Inside a robot's shoulder joint, the split outer ring of a 120 x 150 x 16 mm crossed roller bearing must be held still and pressed together while the joint loads it with a tilting moment of up to 1,400 N m. Along the axis from the housing's open end, the bearing lies from 19 to 35 mm, a lip seal ends at 8.5 mm, and a gear casing with a flat face at 35 mm offers sixteen M5 threads on a 162 mm circle; the housing's bore is 174 mm, and the bearing's inner ring, which turns, reaches out to 135 mm. Bearing rings may be up to 0.1 mm under their width. The yearly need is 200, and the space is greased and closed.

The ring has to clamp the bearing against the gear casing, so it is a cup with a lip on one side only. I turn it from 6061 tube, as most of a solid blank would become chips.

- Outside it is 173.95 mm, a close fit in the housing. The seat is 150.02 mm.
- The lip covers 4 mm of the outer ring and stays 3.5 mm clear of the turning inner ring. It is 5 mm thick.
- The seat is 15.8 mm deep, held to 0.05 mm. Even a ring 0.1 mm narrow still stands out by 0.05 mm, so the screws always press the bearing.
- Sixteen 5.5 mm holes run through the wall. The worst screw sees 4 x 1,400 / (16 x 0.162) = 2.2 kN, which an M5 holds.
- The outer face lies at 14 mm. Screw heads 5 mm high then end at 9 mm, just clear of the seal.

The model, in CadQuery:

```python
"""Large bearing carrier."""

import cadquery as cq

PLAY = 0.05
RACE_SCREWS = 16
ABUTMENT = 4
NIP = 0.2  # a clamped bearing ring, up to 0.1 under its width, stands so far out of its seat: the screws press the ring, not the housings

bore = 174
web = 10
race = (120, 150, 16)
race_screw = 5
carrier_circle = 162
CLEAR = {3: 3.4, 4: 4.5, 5: 5.5, 6: 6.6, 8: 9, 10: 11, 12: 13.5, 14: 15.5, 16: 17.5}

z_carrier = web + race_screw - 1
z_race = z_carrier + 5
z_clamp = z_race + race[2]

# Holds the output bearing's split outer ring, and clamps it against the gear casing, which it doesn't reach itself.
outside, seat, end = (bore - PLAY) / 2, race[1] / 2 + 0.01, z_clamp - NIP

carrier = (
    cq.Workplane("XY", origin=(0, 0, z_carrier))
    .circle(outside)
    .circle(seat - ABUTMENT)
    .extrude(end - z_carrier)
    .faces(">Z")
    .workplane(origin=(0, 0, 0))
    .circle(seat)
    .cutBlind(z_race - end)
)
carrier = carrier.faces(">Z").edges().chamfer(0.5)
carrier = carrier.faces("<Z").edges(cq.selectors.RadiusNthSelector(-1)).chamfer(0.5)
carrier = (
    carrier.faces(">Z")
    .workplane(origin=(0, 0, 0))
    .polarArray(carrier_circle / 2, 0, 360, RACE_SCREWS)
    .hole(CLEAR[race_screw])
)

result = carrier
```
